This bracket holds a fan motor behind the sheet-metal shroud in whose opening the 300 mm fan turns at 1,300 rpm. From the fan's axis and the shroud's rear face, the motor's lugs must seat 58.5 mm behind the shroud, with M5 screws on a 132 mm circle at 45° to the vertical, and the 115 mm motor body reaches forward between them; the shroud has M5 threads at ±182 mm across and ±50 mm up. A slotted guard, a pan 324 mm square, has to fit inside the bracket round the fan. Motor and fan weigh 2.4 kg and turn with up to 0.45 N·m, their air flows straight back past the bracket, and 300 are needed a year.

A hat folded from 2 mm DC01 bridges the fan and is open above and below. Its crown is 334 mm wide, so the 324 mm guard fits between the legs with 3 mm a side. At 58.5 mm high it puts the motor's lugs at the required distance. Brims of 26 mm carry the four screws to the shroud.

The forces are small. The weight pulls on the upper two screws with about 24 N × 58.5 / 100 = 14 N.

Air matters more, since the crown lies across the middle of the stream. It is only 140 mm tall, which leaves 10.5 mm of metal above and below the 119 mm motor hole. Two windows of 78 x 100 mm beside the motor open another 15,500 mm², 22% of the fan's disc.

Laser cutting makes all the openings in one go, and four folds finish the shape. The guard is spot welded in, and both are powder coated together.

The part in FreeCAD (millimetres):

```python
"""Motor strap."""

import math
import FreeCAD as App
import Part
from FreeCAD import Vector

BOTH = (-1, 1)
SHEET = 1.5
BRACKET_T = 2
SHROUD_Y = 182
MOTOR_Y = 242
MOTOR_D = 115
MOTOR_PCD = 132
STRAP_W, STRAP_H, STRAP_BRIM, MOTOR_HOLE = 334, 140, 26, MOTOR_D + 4
STRAP_WINDOW_W, STRAP_WINDOW_H, STRAP_WINDOW_R, STRAP_WINDOW_X = 78, 100, 8, 113
STRAP_SCREWS = [(s * (STRAP_W / 2 + 15), k * 50) for s in BOTH for k in BOTH]
CLEAR = {3: 3.4, 4: 4.5, 5: 5.5, 6: 6.6, 8: 9, 10: 11}


def polar(r, angle):
    return r * math.cos(math.radians(angle)), r * math.sin(math.radians(angle))


MOTOR_BOLTS = [polar(MOTOR_PCD / 2, 45 + 90 * k) for k in range(4)]


def pierce(d, places, z=0):
    """Cutters for holes through sheet."""
    return [Part.makeCylinder(d / 2, 8, Vector(x, y, z - 4)) for x, y in places]


def fold(path, t, length):
    """Sheet folded at right angles along a middle line in XZ, at an inside radius of t, half its length to each side of the plane."""
    corners = [Vector(x, -length / 2, z) for x, z in path]
    ways = [(b - a).normalize() for a, b in zip(corners, corners[1:])]
    normals = [Vector(-w.z, 0, w.x) * (t / 2) for w in ways]
    shifts = [normals[0], *(a + b for a, b in zip(normals, normals[1:])), normals[-1]]
    hands = [round(a.x * b.z - a.z * b.x) for a, b in zip(ways, ways[1:])]
    sides = []
    for s in BOTH:
        points = [p + shift * s for p, shift in zip(corners, shifts)]
        side = []
        start = points[0]
        for p, a, b, hand in zip(points[1:], ways, ways[1:], hands):
            r = t * (1.5 - s * hand / 2)
            middle = p + (b - a) * (r * (1 - math.sqrt(0.5)))
            side.append(Part.LineSegment(start, p - a * r).toShape())
            side.append(Part.Arc(p - a * r, middle, p + b * r).toShape())
            start = p + b * r
        side.append(Part.LineSegment(start, points[-1]).toShape())
        sides.append(side)
    first, last = [Part.LineSegment(corners[k] - shifts[k], corners[k] + shifts[k]).toShape() for k in (0, -1)]
    section = Part.Face(Part.Wire([*sides[0], last, *reversed(sides[1]), first]))
    return section.extrude(Vector(0, length, 0))


def hat(width, height, brim, length):
    """A hat section along y, standing on z = 0."""
    x, low, high = (width - BRACKET_T) / 2, BRACKET_T / 2, height - BRACKET_T / 2
    return fold([(-width / 2 - brim, low), (-x, low), (-x, high), (x, high), (x, low), (width / 2 + brim, low)], BRACKET_T, length)


height = MOTOR_Y - SHROUD_Y - SHEET
cutters = pierce(CLEAR[5], STRAP_SCREWS)
cutters += pierce(MOTOR_HOLE, [(0, 0)], height)
cutters += pierce(CLEAR[5], MOTOR_BOLTS, height)
for s in BOTH:  # air windows
    corner = Vector(s * STRAP_WINDOW_X - STRAP_WINDOW_W / 2, -STRAP_WINDOW_H / 2, height - 4)
    window = Part.makeBox(STRAP_WINDOW_W, STRAP_WINDOW_H, 8, corner)
    uprights = [e for e in window.Edges if e.BoundBox.ZLength > 1]
    cutters.append(window.makeFillet(STRAP_WINDOW_R, uprights))

strap = hat(STRAP_W, height, STRAP_BRIM, STRAP_H).cut(cutters)

result = strap
Part.show(result)
```
